Thin lamp leads run along a sloping beam of a building kit and must not hang down. A child fits the holder first and the leads afterwards.

- The leads are four wires of 0.8 mm side by side, a ribbon about 3.4 mm wide, with a plug already fitted at one end. They can't be threaded through a closed ring.
- Datum: the middle of a beam hole. The ribbon runs parallel to the beam, 8 mm to its inner side.
- The beam is 7.8 mm thick. Its hole is 4.9 mm, with 6.1 x 0.8 mm counterbores at both faces, and nothing may stand out on the far side.
- The opposite beam's face lies 20 mm from the datum. That beam is fitted after the holder; for the leads, fingers then have the 16 mm between the two beams.
- The only load is the weight of the leads.
- No tools, no sharp edges. 40,000 a year.

The plug means that the ring has to be open. The clip is an eye 7.4 mm across with a 4.9 mm hole and a slit of 1.2 mm in the side away from the beam. The ribbon is 0.8 mm thick and slips in edgewise. Once turned flat it is about 3.4 mm wide, lies across the slit and can't fall out. Nothing has to bend or latch.

Opposite the slit stands a snap pin for the beam. Its collar sits in the near counterbore, and its split end springs through the hole and ends flush with the far face. Two lips 5.3 mm across catch there.

That end has to flex, so the clip is acetal. It is moulded in one piece, with one slide for the bore that makes the pin springy.

The part in build123d (millimetres):

```python
"""Lead clip. The origin is the middle of the eye; the brief's datum, the middle of the beam hole, lies at x = 8, and Z runs along the beam."""

from functools import cache
from math import radians, tan
from build123d import *

M = 8
THICK, WIDE = 7.8, 7.4  # a beam along its holes, and across them
FACE, END = THICK / 2, WIDE / 2
HOLE = 4.9
RECESS = 6.1
SEAT = 3.1  # from the middle of a hole to the floor of its counterbore
PIN, PIN_BORE, COLLAR, LIP = 4.8, 3, 5.9, 5.3
SLIT, SLIT_ROOT = 1.2, 1.6  # the slit that lets a pin's end spring, and how near it comes to the middle of the collar
RIBS = 5  # over the friction ribs, which stand on the springy halves of pins and pegs
AXLE, ARM, GRIP = 4.8, 1.8, 0.1  # over the tips, arm, and how tight a cross hole is
DRAFT = 0.7  # on beams, frames and cores
SLOPE = tan(radians(DRAFT))


@cache
def turned(*profile):
    """A solid of revolution about Z, from (radius, z) corners."""
    with BuildPart() as solid:
        with BuildSketch(Plane.XZ):
            Polygon(*profile, align=None)
        revolve(axis=Axis.Z)
    return solid.part


def drafted(outline, high, angle=DRAFT):
    """An outline raised from z = 0; its sides lean in by the angle."""
    with BuildPart() as solid:
        extrude(outline, high, dir=(0, 0, 1))
        draft([face for face in solid.faces() if abs(face.normal_at().Z) < 0.5], Plane.XY, angle)
    return solid.part


def barrelled(outline, half=FACE, angle=DRAFT):
    """An outline made solid both ways from the parting, with draft."""
    with BuildPart() as solid:
        add(drafted(outline, half, angle))
        mirror(about=Plane.XY)
    return solid.part


def round_eye():
    return turned((0, -FACE), (END - FACE * SLOPE, -FACE), (END, 0), (END - FACE * SLOPE, FACE), (0, FACE))


def pin_hole(slope=SLOPE):
    """The system's pin hole, counterbored at both ends."""
    half = [(HOLE / 2 + SEAT * slope, SEAT), (RECESS / 2 - 0.02, SEAT), (RECESS / 2, FACE + 0.1), (0, FACE + 0.1)]
    return turned(*[(r, -z) for r, z in half[::-1]], (HOLE / 2, 0), *half)


def cross(ease=0):
    """The section of a cross axle, eased all round."""
    with BuildSketch() as section:
        Rectangle(AXLE + ease, ARM + ease)
        Rectangle(ARM + ease, AXLE + ease)
    return section.sketch


@cache
def cross_hole(half=FACE + 0.1, angle=DRAFT):
    """A through hole that grips an axle."""
    return barrelled(cross(-GRIP), half, -angle)


def pin_end(at):
    """Outline of a pin's end in the layer which starts at z = at."""
    return [(PIN / 2, at + 7.2), (2.1, at + 7.9), (PIN_BORE / 2, at + 7.9)]


@cache
def pin_catch(at, ribs=RIBS, wide=1.4):
    """A lip and a friction rib on each springy half of that end; they look along X.

    A lip is the shank's own round set outward, so it fades toward the slit and passes the hole once its half has sprung in.
    It has a ramp of 35 degrees to go in and one of 45 to come out: about 15 N and 25 N by hand."""
    stand = (LIP - PIN) / 2
    foot = PIN / 2 - stand - 0.1
    with BuildPart() as catch:
        add(turned((2, at + 4.2), (2.3, at + 4.2), (ribs / 2, at + 5), (ribs / 2, at + 7.3), (2, at + 7.3)))
        Box(M, wide, 5 * M, mode=Mode.INTERSECT)
        with Locations((-stand, 0, at), (stand, 0, at)):
            add(turned((0, 7), (foot, 7), (PIN / 2, 7.35), (PIN / 2, 7.4), (foot, 7.9), (0, 7.9)))
        Cylinder(PIN_BORE / 2 + 0.2, 5 * M, mode=Mode.SUBTRACT)
    return catch.part


@cache
def make_eye_pin(crossed=False):
    """An eye along Z with a pin along +X."""
    shank = [(0, 0), (3.2, 0), (3.2, FACE), (COLLAR / 2, FACE), (COLLAR / 2, M / 2 + 0.7), (PIN / 2, M / 2 + 0.7)]
    with BuildPart() as eye:
        add([round_eye(), turned(*shank, *pin_end(M / 2), (PIN_BORE / 2 - 0.1, M / 2), (0, M / 2)).moved(Rot(0, 90, 0))])
        add(pin_catch(M / 2).moved(Rot(0, 90, 0) * Rot(0, 0, 90)))
        with Locations((M + SLIT_ROOT, 0, 0)):
            Box(M, SLIT, M, mode=Mode.SUBTRACT)
        add(cross_hole() if crossed else pin_hole(), mode=Mode.SUBTRACT)
    return eye.part


@cache
def make_lead_clip():
    """An eye pin whose eye is open: a ribbon lead slips in edgewise and then lies across the slit."""
    with BuildPart() as clip:
        add(make_eye_pin())
        with Locations((-END, 0, 0)):
            Box(END, SLIT, M, mode=Mode.SUBTRACT)
    return clip.part


result = make_lead_clip()
```
